A small drone's motor drives two loose blades through this piece, which must let them swing freely and keep them on at 8,900 rpm. Heights are from the top of the motor's bell, positions from its axis. The 2 mm shaft stands up 5.5 mm through the middle, with a 2.8 mm shoulder up to 3.4 mm, and the bell has two M1.6 threads at x ±5.2, usable to 1.8 mm deep. Each blade has a round root at the same two places, 5.8 mm across and 3.5 mm high with a 3.8 mm bore. At full speed a blade pulls outward with about 18 N, and the motor gives 9.4 N mm. Four go into each aircraft, 400,000 a year.

The blades need pivots that stay upright under 18 N, so each is held at both ends. One nylon moulding does it: two posts hang from a link, and a screw through each post clamps it to the bell. The link then ties the tops together.

The posts are 3.5 mm across at the bell and 3.65 mm under the link, from the draft, so the 3.8 mm bores stay free. They are 3.7 mm long against roots of 3.5, which leaves 0.2 mm of end play however tight the screws are. With the 1.8 mm screw hole taken out, a post has 7 mm² of section, and 18 N gives under 3 MPa of shear.

The link is 1.8 mm thick, with 6.2 mm lobes that cover the roots and a 4.8 mm waist. Screw heads sit in it at 4.3 mm, so a 6 mm screw reaches 1.7 mm into the bell. A 2.1 mm hole centres the hub on the shaft.

The model, in FreeCAD:

```python
"""Hub."""

import math
import FreeCAD as App
import Part
from FreeCAD import Vector

DRAFT = 1.0
BLADE_PIVOT = 5.2
SHAFT_D = 2.0
HUB_POST_D = 3.6
HUB_LOW = 3.7
HUB_TOP = 5.5
HUB_SEAT = 4.3
HUB_LOBE = 6.2


def slope(degrees):
    return math.tan(math.radians(degrees))


def peg(x, y, start, end, d, draft=0.0):
    """A round post, d across at start and wider by its draft toward end."""
    length = end - start
    return Part.makeCone(d / 2, d / 2 + length * slope(draft), length, Vector(x, y, start))


def link(z, inset=0.0):
    """The face of two lobes and a waist, blended by arcs, drawn in by inset."""
    lobe = HUB_LOBE / 2 - inset
    waist = (HUB_LOBE - 1.4) / 2 - inset
    blend = 5 + inset
    cy = waist + blend
    dx = math.sqrt((lobe + blend) ** 2 - cy ** 2)
    cx = BLADE_PIVOT - dx
    end = math.atan2(-cy, dx)

    def corner(sx, sy):
        """Points of one blend arc, from the waist to the lobe."""
        angles = (-math.pi / 2, (end - math.pi / 2) / 2, end)
        return [Vector(sx * (cx + blend * math.cos(a)), sy * (cy + blend * math.sin(a)), z) for a in angles]

    right_low, right_high = corner(1, -1), corner(1, 1)
    left_high, left_low = corner(-1, 1), corner(-1, -1)
    tip = BLADE_PIVOT + lobe
    curves = [
        Part.LineSegment(left_low[0], right_low[0]),
        Part.Arc(*right_low),
        Part.Arc(right_low[2], Vector(tip, 0, z), right_high[2]),
        Part.Arc(*reversed(right_high)),
        Part.LineSegment(right_high[0], left_high[0]),
        Part.Arc(*left_high),
        Part.Arc(left_high[2], Vector(-tip, 0, z), left_low[2]),
        Part.Arc(*reversed(left_low)),
    ]
    return Part.Face(Part.Wire([c.toShape() for c in curves]))


def counterbore(x, y, r, bore_r, bore_depth):
    """A through hole with a counterbore sunk from the top."""
    hole = Part.makeCylinder(r, HUB_TOP + 2, Vector(x, y, -1))
    bore = Part.makeCylinder(bore_r, bore_depth + 1, Vector(x, y, HUB_TOP - bore_depth))
    return hole.fuse(bore)


pivots = [(BLADE_PIVOT, 0), (-BLADE_PIVOT, 0)]
hub = link(HUB_LOW).extrude(Vector(0, 0, HUB_TOP - HUB_LOW))
hub = hub.makeFillet(0.35, [e for e in hub.Edges if e.CenterOfMass.z > HUB_TOP - 0.001])

# the top is sunk inside a rim
hub = hub.cut(link(HUB_TOP - 0.25, 0.75).extrude(Vector(0, 0, 1.25)))

hub = hub.multiFuse([peg(x, y, 0, HUB_LOW, HUB_POST_D - 0.08, DRAFT) for x, y in pivots]).removeSplitter()
hub = hub.makeChamfer(0.3, [e for e in hub.Edges if e.CenterOfMass.z < 0.001])

for x, y in pivots:
    hub = hub.cut(counterbore(x, y, 0.9, 1.8, HUB_TOP - HUB_SEAT))
hub = hub.cut(counterbore(0, 0, SHAFT_D / 2 + 0.05, 1.4, 0.5))

result = hub.removeSplitter()
Part.show(result)
```
